Oil from a hand-pumped can has to reach the top of a vertical feed screw, 20 mm across, from a socket with an upward hole 4.1 mm wide and 5 mm deep. Taking the hole's mouth as datum, the screw's axis stands 23 mm behind it and its end 70 mm above; a nut that travels on the screw comes up to the same height, with its front 8 mm behind the hole's axis. The box leaves 5 mm in front of that axis and 79 mm above the mouth, the pipe carries only itself, and 60 are wanted a year.

The oil must drop on the screw's end while the pipe stays clear of the nut. The pipe therefore rises straight in front of the nut and turns back over the screw once.

Soft copper tube, 4 mm outside and 2.4 mm inside, bends by hand round a simple former and can be soldered into the socket. The upright leg leaves 6 mm to the nut and 3 mm to the box's front. The bend has an 8 mm radius, twice the tube's diameter.

From its seated end the pipe rises 79.5 mm to the axis of the upper leg, which reaches 18 mm back. Its open end thus lies 5 mm inside the screw's edge, and its underside 2.5 mm above screw and nut.

The part in CadQuery (millimetres):

```python
"""Feed pipe. The origin is where the axes of its two legs would meet, 74.5 mm above the mouth of the socket's hole; y points back, toward the screw."""

import cadquery as cq

FRONT = -130
FEED_OILER = (0, 213)
FEED_BOX_DEPTH = 40
FEED_FACE = FRONT - FEED_BOX_DEPTH
SCREW_Y = -133
SCREW_D = 20
SCREW_Z = (12, 290)
SOCKET_BODY = (14, 19)
FEED_PIPE_D, FEED_PIPE_BORE, FEED_PIPE_BEND, FEED_PIPE_Y, FEED_PIPE_Z = 4, 2.4, 8, FEED_FACE + 14, SCREW_Z[1] + 4.5
FEED_PIPE_SEAT = 5
FEED_PIPE_RISE, FEED_PIPE_REACH = FEED_PIPE_Z - FEED_OILER[1] - SOCKET_BODY[0] / 2 + FEED_PIPE_SEAT, SCREW_Y - SCREW_D / 4 - FEED_PIPE_Y

start = (0, 0, -FEED_PIPE_RISE)
path = (
    cq.Workplane("YZ")
    .moveTo(0, -FEED_PIPE_RISE)
    .lineTo(0, -FEED_PIPE_BEND)
    .tangentArcPoint((FEED_PIPE_BEND, 0), relative=False)
    .lineTo(FEED_PIPE_REACH, 0)
)
pipe = (
    cq.Workplane("XY", origin=start)
    .circle(FEED_PIPE_D / 2)
    .circle(FEED_PIPE_BORE / 2)
    .sweep(path)
)

result = pipe
```
